Between the cold intake of a handheld plastic extruder and its hot barrel there is a 5 mm space, which the plastic must cross without escaping. This part fills it. Count from the front face of the feed sleeve.

- At 0: the feed sleeve, hardened steel, Ø31.96 outside. Its grooves open at this face out to Ø20.0.
- At 5 mm: the barrel's rear face at about 230 °C, with an opening of Ø20.8. The barrel is bolted to the cooling body, and this part must not take up the bolts' force.
- Around: the cooling body's bore, Ø32.
- Through it: a screw of Ø17.8 with half-compacted plastic.
- As little heat as possible may reach the sleeve.
- The plastic drags the sleeve forward. Take the screw's whole thrust as the limit: 15 N/mm² on Ø18, or 3.8 kN.
- Needed: 1,000 a year.

This ring has to carry force but not heat, so only a thin neck faces the barrel. The neck is 22.8 mm outside and 20.4 inside, a wall of 1.2 mm. Its section is 81 mm², where a plain ring filling the bore would offer about 470. At the full 3.8 kN that is 47 MPa in the neck and 56 where it meets the barrel's Ø20.8 opening, which stainless steel bears easily. Stainless also conducts heat far worse than plain steel or aluminium, and grade 303 turns well.

A flange of Ø31.88 x 1.5 mm at the rear centres the ring in the bore and backs the sleeve. Ahead of it, 4.6 mm of air surrounds the neck.

The bore grows along the plastic's way: Ø20.0 at the sleeve's grooves, 20.4 here, 20.8 in the barrel. No edge stands in the flow. At 4.8 mm long the ring has 0.2 mm of end play, so the barrel's bolts never squeeze it.

CAD program (OpenSCAD, mm):

```openscad
// Throat ring. Stops the feed sleeve, and meets the hot barrel with a thin neck only; its bore clears the feed grooves.

$fn = 96;

FEED_SLEEVE_D = 32;
THROAT_RING = 4.8;
THROAT_BORE = 20.4;
THROAT_NECK_D = 22.8;
THROAT_RIM = 1.5;
NECK_FILLET = 0.5;

BARREL_SPIGOT_D = FEED_SLEEVE_D - 0.12; // outside of the ring's rim, 0.12 under the cooling body's bore of 32

// Section from the bore outwards, with the corner between neck and rim rounded.
module throat_section() {
    offset(r = -NECK_FILLET) offset(delta = NECK_FILLET)
        polygon([
            [THROAT_BORE / 2, THROAT_RING],
            [THROAT_BORE / 2, 0],
            [BARREL_SPIGOT_D / 2, 0],
            [BARREL_SPIGOT_D / 2, THROAT_RIM],
            [THROAT_NECK_D / 2, THROAT_RIM],
            [THROAT_NECK_D / 2, THROAT_RING]
        ]);
}

rotate_extrude() throat_section();
```
